On each side of a six-wheeled robot a swinging beam joins the drive wheel to the front castor. Design that beam, one shape for both sides.

Datum: the floor under the wheel's axle; x rearward, z up, y from the beam's middle plane.
- Pivot at x = −110, z = 62: a pressed sleeve, 24.04 mm outside.
- Axle at x = 0, z = 70: 15.96 mm shaft with a flat 7 mm below its axis. A cap under it, with four M5 screws at x = ±13, y = ±5, pulls it up.
- Brake against the face at y = 12.5: two M4 screws at x = ±40, z = 70.
- Castor plate on top at z = 96: M6 screws at x = −111, −129, −147.
- A 12 mm wide steel roller runs on top at z = 96, around x = −30; its arm passes low over the axle behind it, underside at z = 99. The beam swings from 5.4° wheel up, with the arm tilted 3.3° the other way, to 6° wheel down.
- Frame wall 17.5 mm from the middle plane.
- Loads: 250 N at the tyre, 55.5 mm outboard; 10 N m about the axle.
- 400 a year; three-axis milling.

Wheel alignment hangs on two features, the pivot bore and the axle seat, so I want both cut in one set-up. A flat-sided beam milled from 6061 bar allows that; at 400 a year a casting would still need the same cuts.

Strength isn't the issue. The tyre's 250 N, 110 mm from the pivot, gives 27.5 N m, only a few MPa through the bored section. The interfaces set the size: 25 mm of thickness puts the brake's face in place and leaves both sides alike, so one part serves left and right.

The axle seat is a 16 mm slot open below. The beam's lower face lies 0.2 mm above the axle's flat, so the cap bears on the axle before it can touch the beam. The top is flat for castor plate and roller, then falls to z = 80 to clear the roller's arm. The underside runs round the pivot in an 18 mm radius. Above the bore, 5.5 mm of metal remains under the nearest M6 hole.

The model, in CadQuery:

```python
"""Rocker. The same on both sides; y = 0 is its middle."""

import math
import cadquery as cq

PITCH = {3: 0.5, 4: 0.7, 5: 0.8, 6: 1}
CASTOR_Z = 96
WHEEL_D = 140
AXLE_Z = WHEEL_D / 2
AXLE_D = 16
AXLE_FLAT = 7
BRAKE_SCREW_R = 40
PIVOT_X, PIVOT_Z, PIVOT_BOSS_R = 110, 62, 18  # this beam's pivot is ahead of the axle, at x = -110
ROCKER_T = 25
ROCKER_R = 4
NOSE_X = 160
NOSE_H = 15
SADDLE_X = -30
TRACK_END_X, TAIL_X, TAIL_Z = -18, 48, 80  # behind the roller's track the top falls away, clear of the roller's arm
CLAMP_GAP = 0.2
CAP_SCREW = (13, 5)
CAP_THREAD = 13
SADDLE_Z = AXLE_Z - AXLE_FLAT + CLAMP_GAP
FOOT_SCREW_XS = (111, 129, 147)
FOOT_THREAD = 12
SLEEVE_D = 24
SIDES = ENDS = (-1, 1)  # left, right; front, rear


def four(x, y):
    return [(e * x, s * y) for s in SIDES for e in ENDS]


def polar(radius, angle):
    return radius * math.cos(math.radians(angle)), radius * math.sin(math.radians(angle))


PIVOTS = [(e * PIVOT_X, PIVOT_Z) for e in ENDS]


def tapped(size, depth):
    """A blind tapped hole from z = 0 down: the thread, then three pitches of tap drill and its point."""
    core, end = size - PITCH[size], -depth - 3 * PITCH[size]
    profile = [(0, 0), (size, 0), (size, -depth), (core, -depth), (core, end), (0, end - core / 2 / math.tan(math.radians(59)))]
    return cq.Workplane("XZ").polyline([(d / 2, z) for d, z in profile]).close().revolve(360, (0, 0, 0), (0, 1, 0))


def keel_corner(end, ahead, behind):
    """The corner at which a rocker's two lower flanks, from the points ahead and behind, run round the boss of that end's pivot."""
    pivot = (end * PIVOT_X, PIVOT_Z)
    front, rear = (math.atan2(z - PIVOT_Z, x - pivot[0]) + way * math.acos(PIVOT_BOSS_R / math.dist((x, z), pivot)) for (x, z), way in ((ahead, 1), (behind, -1)))
    u, v = polar(PIVOT_BOSS_R / abs(math.cos((rear - front) / 2)), math.degrees(front + rear) / 2 + 180)
    return pivot[0] + u, PIVOT_Z + v, PIVOT_BOSS_R


def rocker_outline():
    """Corners (x, z, radius): a flat top for the castor plate and the roller, and an underside that runs round the pivot's boss and up to the axle's saddle."""
    nose, saddle = (-NOSE_X, CASTOR_Z - NOSE_H), (SADDLE_X, SADDLE_Z)
    return [(*nose, ROCKER_R), keel_corner(-1, nose, saddle), (*saddle, 3 * ROCKER_R), (TAIL_X, SADDLE_Z, ROCKER_R),
            (TAIL_X, TAIL_Z, ROCKER_R), (TRACK_END_X, CASTOR_Z, ROCKER_R), (-NOSE_X, CASTOR_Z, ROCKER_R)]


corners = rocker_outline()
rocker = cq.Workplane("XZ").polyline([(x, z) for x, z, _ in corners]).close().extrude(ROCKER_T / 2, both=True)
for x, z, radius in corners:
    rocker = rocker.edges("|Y").edges(cq.selectors.NearestToPointSelector((x, 0, z))).fillet(radius)

openings = (
    cq.Workplane("XZ")
    .pushPoints([(0, SADDLE_Z)])
    .slot2D(2 * (AXLE_Z - SADDLE_Z) + AXLE_D, AXLE_D, 90)  # the cap draws the axle into this seat
    .pushPoints([PIVOTS[0]])
    .circle(SLEEVE_D / 2)
    .extrude(ROCKER_T, both=True)
)
rocker = rocker.cut(openings)
rocker = rocker.edges("%CIRCLE").filter(lambda e: e.IsClosed()).chamfer(0.5)

brake_screws = (
    cq.Workplane("XZ")
    .pushPoints([(e * BRAKE_SCREW_R, AXLE_Z) for e in ENDS])
    .circle(4 / 2)
    .extrude(ROCKER_T, both=True)
)
rocker = rocker.cut(brake_screws)  # M4, tapped from both faces

cap_hole = tapped(5, CAP_THREAD).rotate((0, 0, 0), (1, 0, 0), 180)
for x, y in four(*CAP_SCREW):
    rocker = rocker.cut(cap_hole.translate((x, y, SADDLE_Z)))

foot_hole = tapped(6, FOOT_THREAD)
for x in FOOT_SCREW_XS:
    rocker = rocker.cut(foot_hole.translate((-x, 0, CASTOR_Z)))

result = rocker
```
